Between a servo motor and a planetary gearbox, a rotating part must grip the motor's plain 14 mm shaft and carry the sun gear, at 3,000 rpm and up to 3.8 N·m. Measured from the motor's flange face, the shaft ends at 30 mm, a ball bearing of 20 x 32 x 7 mm starts at 31 mm, and the sun's teeth start at 41.5 mm. The sun has a shank 8.03 mm across and 10 mm long. The room is 36 mm across from 3.5 to 26 mm, then 29 mm up to the bearing. Once the motor is bolted on, the only way in is a side hole 7.2 mm wide, 11.5 mm from the flange and 10.5 mm off the axis. The yearly need is 500.

The shaft is plain and the joint is closed from outside, so the hub clamps. It is turned from 42CrMo4, with the 14 mm shaft bore and the 8 mm sun bore made in one chucking so that the sun runs true to the motor.

A slit 1.5 mm wide and 18 mm deep parts the 30 mm head. Two M4 screws cross it 10.5 mm off the axis, in line with the side hole, and half a turn brings the second one round. They point opposite ways, which keeps the hub balanced. At 3 kN a screw the grip is about 0.12 x 6,000 N x 0.014 m = 10 N·m, against 3.8.

The 22 mm body, slit for its first 5 mm, gives the bearing its shoulder. The 20 mm seat is ground to allow for swelling when the sun is pressed in, and a circlip groove follows the bearing.

The part in OpenSCAD (millimetres):

```openscad
// Input hub. Its motor end is at z = 0, 5 mm from the motor's flange face; z runs toward the sun.

$fn = 96;

LEAD_IN = 0.5;  // chamfers at seats and spigots
EDGE = 0.3;     // chamfers at small bores and free edges
M4 = 4;
M4_CLEAR = 4.5;
M4_SINK = 8;    // counterbore for ISO 4762 heads
B6804_BORE = 20;
B6804_WIDTH = 7;
CLIP_GROOVE = 19;
CLIP_THICK = 1.2;
CLIP_PLAY = 0.1;
SHAFT_D = 14;

CLAMP_OFFSET = 10.5;
KEY_HOLE_AT = 11.5;
INPUT_SEAT_AT = 31;
HUB_D = 30;
HUB_HEAD = 13;
HUB_BODY_D = 22;
HUB_AT = 5;
HUB_L = 36.5;
HUB_SLIT = 1.5;
HUB_SLIT_L = 18;
CLAMP_SEAT = 4;
HUB_SEAT_AT = INPUT_SEAT_AT - HUB_AT;
SUN_SHANK_D = 8;
GROOVE_AT = HUB_SEAT_AT + B6804_WIDTH;
GROOVE_END = GROOVE_AT + CLIP_THICK + CLIP_PLAY;

// The half section of the turned hub: radius, z.
module half_section() {
    polygon([
        // outside
        [HUB_D / 2 - EDGE, 0],
        [HUB_D / 2, EDGE],
        [HUB_D / 2, HUB_HEAD - EDGE],
        [HUB_D / 2 - EDGE, HUB_HEAD],
        [HUB_BODY_D / 2, HUB_HEAD],
        [HUB_BODY_D / 2, HUB_SEAT_AT - EDGE],
        [HUB_BODY_D / 2 - EDGE, HUB_SEAT_AT],
        // its bearing seat is ground to size: pressing the sun in swells it to k5
        [B6804_BORE / 2, HUB_SEAT_AT],
        [B6804_BORE / 2, GROOVE_AT],
        [CLIP_GROOVE / 2, GROOVE_AT],
        [CLIP_GROOVE / 2, GROOVE_END],
        [B6804_BORE / 2, GROOVE_END],
        [B6804_BORE / 2, HUB_L - EDGE],
        [B6804_BORE / 2 - EDGE, HUB_L],
        // inside
        [SUN_SHANK_D / 2 + EDGE, HUB_L],
        [SUN_SHANK_D / 2, HUB_L - EDGE],
        [SUN_SHANK_D / 2, HUB_SEAT_AT],
        [SHAFT_D / 2, HUB_SEAT_AT],
        [SHAFT_D / 2, LEAD_IN],
        [SHAFT_D / 2 + LEAD_IN, 0]
    ]);
}

// The room of an M4 clamp screw that crosses a slit at z = 0 from above: counterbore, clearance, thread.
module clamp_screw_hole(depth) {
    translate([0, 0, -depth]) cylinder(d = M4, h = 2 * depth);
    cylinder(d = M4_CLEAR, h = depth);
    translate([0, 0, CLAMP_SEAT]) cylinder(d = M4_SINK, h = depth - CLAMP_SEAT);
}

difference() {
    rotate_extrude() half_section();

    cube([HUB_SLIT, 2 * HUB_D, 2 * HUB_SLIT_L], center = true);

    // one clamp screw on each side of the shaft, from opposite ways
    for (side = [-1, 1])
        translate([0, side * CLAMP_OFFSET, KEY_HOLE_AT - HUB_AT])
            rotate([0, side * 90, 0])
                clamp_screw_hole(HUB_D / 2);
}
```
